- Shows a valve's lift against a fixed scale.
- Datum: the stem's axis. The stem is threaded M22 × 1.5, rises 38 mm and may turn in service.
- Two thin nuts, 34 mm across flats, hold it from above and below.
- The scale stands upright beside the stem, its near edge 40 mm from the axis, with a mark every 9.5 mm.
- It must never touch the scale.
- Loads: the nuts' grip and, at full lift, up to 22 kN of surplus air thrust: the upper nut stops the stem against its guide, and the thrust passes through the disc to the lower nut. Also rain and knocks from tools.
- 200 a year.

Because the stem may turn, a pointer with one tip could swing away from the scale. A round disc reads the same at any angle.

It is 64 mm across, which leaves 8 mm to the scale: near enough to read against marks 9.5 mm apart, and clear of it all the way up. The 22.5 mm hole slips over the M22 thread, and the nuts grip a broad ring round it. That ring also takes the thrust at full lift: the nuts' faces bear out to about 31 mm, which gives 357 mm², and 22 kN on it is 62 MPa, well under the 205 MPa at which 304 sheet begins to yield.

Laser-cut 304 stainless sheet, 1.52 mm thick, needs no paint and no further machining. Its edge is thin enough to serve as the reading line.

CAD program (OpenSCAD, mm):

```openscad
// Pointer disc.

$fn = 192;

ROD_THREAD_D = 22;
DISC_D = 64;
DISC_T = 1.52;

eps = 0.01;

outside = DISC_D;
inside = ROD_THREAD_D + 0.5;
height = DISC_T;

difference() {
    cylinder(d = outside, h = height);
    translate([0, 0, -eps])
        cylinder(d = inside, h = height + 2 * eps);
}
```
